The water tank of a mopping robot is an open tub that needs a permanent, watertight roof with a filler.
- Datum: robot centre, y forward; heights from the tub's rim.
- The tub's outer wall has radius 178.5 and is 2 thick. Its front wall is at y = −123.3, also 2 thick; its ends are at x = ±123.
- A dry bay takes the middle rear. The top of its partition is 2 wide, with its water side at x = ±40.9 and y = −133.1. A separate cover closes the bay, up to x = ±38.8 and y = −135.2.
- When fitted, the tank slides under a ceiling 2.5 above the rim, forward until the roof's front edge meets a wall at y = −123. A fillet of radius 1 joins that wall and the ceiling.
- The filler's rubber plug is centred at (72, −143): body 14.6 across, flange 18.5 across, 2.5 high with its pull tab, which reaches 18 toward the middle.
- A finger must get under the tab.
- 200,000 a year.

Only 2.5 mm is free above the rim, so the roof is 2.2 mm thick and the plug has to disappear into it. It sits in a dish 2.7 mm deep, which hides its 2.5 mm height. The dish is 20 mm wide and runs 15 mm further toward the middle, leaving 7 mm beyond the tab for a fingertip. Its floor is 1.8 mm thick, with a 14 mm hole that squeezes the 14.6 mm plug.

The roof spans the tub and is notched round the dry bay, with 0.15 mm to the bay's cover. It still covers the partition's top, so the water's edge is closed all the way round.

Beneath, a tongue 1.4 mm wide and 2 mm deep follows the inside of the water's room with 0.1 mm of play; only at the two ends does it cut across, at x = ±115.9, short of the end walls. It locates the roof while it is welded to the rim; a gasket and screws would not fit under that ceiling.

With a flat underside, that weld could not be relied on to hold water: nothing would start the melt, and the tongue has play where a shear joint needs interference. So the underside has a ridge for ultrasonic welding, 0.5 mm high and 0.6 mm wide with a 60° tip, in one closed loop along the middle of the tub's rim and of the partition's top. Spread over the 2 mm rim, it melts to a film less than 0.1 mm thick, so the roof still clears the ceiling by over 0.2 mm.

It is injection moulded in PC-ABS, which is tough and welds well to a tub of the same plastic.

CAD program (build123d, mm):

```python
"""Tank top. Here z is measured up from the robot's floor plane; the tub's rim is at z = 63.5."""

import math
from build123d import *

WALL = 2
DRAFT = 0.6
COVE = WALL / 2
TANK_R = 178.5
BAY_Y = -123
TANK_FOOT, TANK_RIM, TANK_TOP, TANK_END_X = 12.3, 63.5, 65.7, 126
DRY_BAY = (41.4, -132.6)
COVER = (38.8, -135.2)
FILLER = (72, -143)
RIDGE_W, RIDGE_H = 0.6, 0.5  # it melts in the ultrasonic weld


def polar(r, angle, centre=(0, 0)):
    return (centre[0] + r * math.cos(math.radians(angle)), centre[1] + r * math.sin(math.radians(angle)))


def tan(angle):
    return math.tan(math.radians(angle))


def rect(x0, x1, y0, y1, r=0):
    with BuildSketch() as sketch:
        with Locations(((x0 + x1) / 2, (y0 + y1) / 2)):
            Rectangle(abs(x1 - x0), abs(y1 - y0))
        if r:
            fillet(sketch.vertices(), r)
    return sketch.sketch


def discs(d, *centres):
    with BuildSketch() as sketch:
        with Locations(*(centres or [(0, 0)])):
            Circle(d / 2)
    return sketch.sketch


def polygon(*corners):
    """Corners are (x, y), or (x, y, radius) where they are rounded."""
    with BuildSketch() as sketch:
        Polygon(*[corner[:2] for corner in corners], align=None)
        for x, y, r in (corner for corner in corners if len(corner) == 3):
            fillet(sketch.vertices().sort_by_distance((x, y, 0))[0], r)
    return sketch.sketch


def hull(*circles):
    """The outline round circles (x, y, r), listed counter-clockwise."""
    pairs = list(zip(circles, circles[1:] + circles[:1]))
    normals = [math.degrees(math.atan2(b[1] - a[1], b[0] - a[0]) - math.acos((a[2] - b[2]) / math.dist(a[:2], b[:2]))) for a, b in pairs]
    with BuildSketch() as sketch:
        with BuildLine():
            for (a, b), start, end in zip(pairs, normals, normals[1:] + normals[:1]):
                Line(polar(a[2], start, a), polar(b[2], start, b))
                ThreePointArc(*[polar(b[2], start + (end - start) % 360 * k, b) for k in (0, 0.5, 1)])
        make_face()
    return sketch.sketch


def slot(a, b, d):
    return hull((*a, d / 2), (*b, d / 2))


def prism(sketch, start, end, draft=None, along="z"):
    """The sketch extruded from start to end, its sides leaning in by the draft; sides up to 3 high have none.
    Along x the sketch is in (y, z), along y in (x, z); a Plane gives any other direction."""
    draft = (DRAFT if abs(end - start) > 3 else 0) if draft is None else draft
    plane, sign = along, 1
    if isinstance(along, str):
        plane, sign = {"x": (Plane.YZ, 1), "y": (Plane.XZ, -1), "z": (Plane.XY, 1)}[along]
    start, end, solids = sign * start, sign * end, []
    for face in sketch.faces():
        solid = Solid.extrude(Pos(0, 0, start) * face, (0, 0, end - start))
        if draft:
            sides = [side for side in solid.faces() if abs(side.normal_at().Z) < 0.5]
            solid = solid.draft(sides, Plane((0, 0, start), z_dir=(0, 0, end - start)), draft)
        solids.append(plane.location * solid)
    return Part(solids)


def turned(profile, start=0, end=360, centre=(0, 0)):
    """A profile in (r, z) revolved about the upright through centre."""
    face = Pos(*centre) * Rot(0, 0, start) * (Plane.XZ * profile.face())
    return Part([Solid.revolve(face, end - start, Axis((*centre, 0), (0, 0, 1)))])


def pad(*extrusion, **options):
    add(prism(*extrusion, **options))


def pocket(*extrusion, **options):
    add(prism(*extrusion, **options), mode=Mode.SUBTRACT)


def holes(d, centres, start, end, along="z"):
    pocket(discs(d, *centres), start, end, along=along)


def dry_bay(inset=0):
    return rect(-DRY_BAY[0] + inset, DRY_BAY[0] - inset, -200, DRY_BAY[1] - inset, 4 - inset)


def cover_plan(by=0):
    return rect(-COVER[0] - by, COVER[0] + by, -200, COVER[1] + by, 1.5)


def tank_roof():
    profile = polygon((0, TANK_RIM), (TANK_R, TANK_RIM), (TANK_R - 0.1, TANK_RIM + 1), (TANK_R - 2.5, TANK_TOP), (0, TANK_TOP))
    section = polygon((-200, TANK_RIM), (BAY_Y, TANK_RIM), (BAY_Y, TANK_TOP, COVE), (-200, TANK_TOP))  # its rounded front edge clears the fillet between the robot's wall and ceiling
    return turned(profile, 200, 340) & prism(section, 3 - TANK_END_X, TANK_END_X - 3, 0, "x")


def water_plan(inset):
    """The water's room at the tank's rim, where the draft has thinned the dry bay's wall."""
    walls = discs(2 * (TANK_R - WALL - inset)) & rect(-TANK_END_X + 10 + inset, TANK_END_X - 10 - inset, -200, BAY_Y - 0.3 - WALL - inset)
    plan = walls - dry_bay((TANK_RIM - TANK_FOOT - WALL) * tan(DRAFT) - inset)
    return plan.face().fillet_2d(COVE, plan.vertices().sort_by(Axis.Y)[:2])


def weld_plan(inset):
    """What the middle line of the tub's rim and of the partition's top encloses."""
    end = TANK_END_X - 3 - WALL / 2 - inset
    walls = discs(2 * (TANK_R - WALL / 2 - inset)) & rect(-end, end, -200, BAY_Y - 0.3 - WALL / 2 - inset)
    return walls - dry_bay(1.5 - inset)  # the partition is 3 thick at its foot, and thins evenly on both sides


def filler_dish(by=0):
    """It runs on inboard as a well for the finger that lifts the plug's tab"""
    return slot((FILLER[0] - 15, FILLER[1]), FILLER, 20 + 2 * by)


floor = TANK_TOP - 2.7
with BuildPart() as top:
    add(tank_roof())
    pocket(cover_plan(0.15), TANK_RIM, TANK_TOP)
    pad(water_plan(0.1) - water_plan(1.5), TANK_RIM, TANK_RIM - 2)  # a tongue locates it for the weld
    pad(weld_plan(-RIDGE_W / 2) - weld_plan(RIDGE_W / 2), TANK_RIM, TANK_RIM - RIDGE_H, 30)  # a ridge all round starts the melt
    pad(filler_dish(1.8), TANK_RIM, floor - 1.8)
    pocket(filler_dish(), TANK_TOP, floor)
    holes(14, [FILLER], floor, floor - 1.8)

result = top.part
```
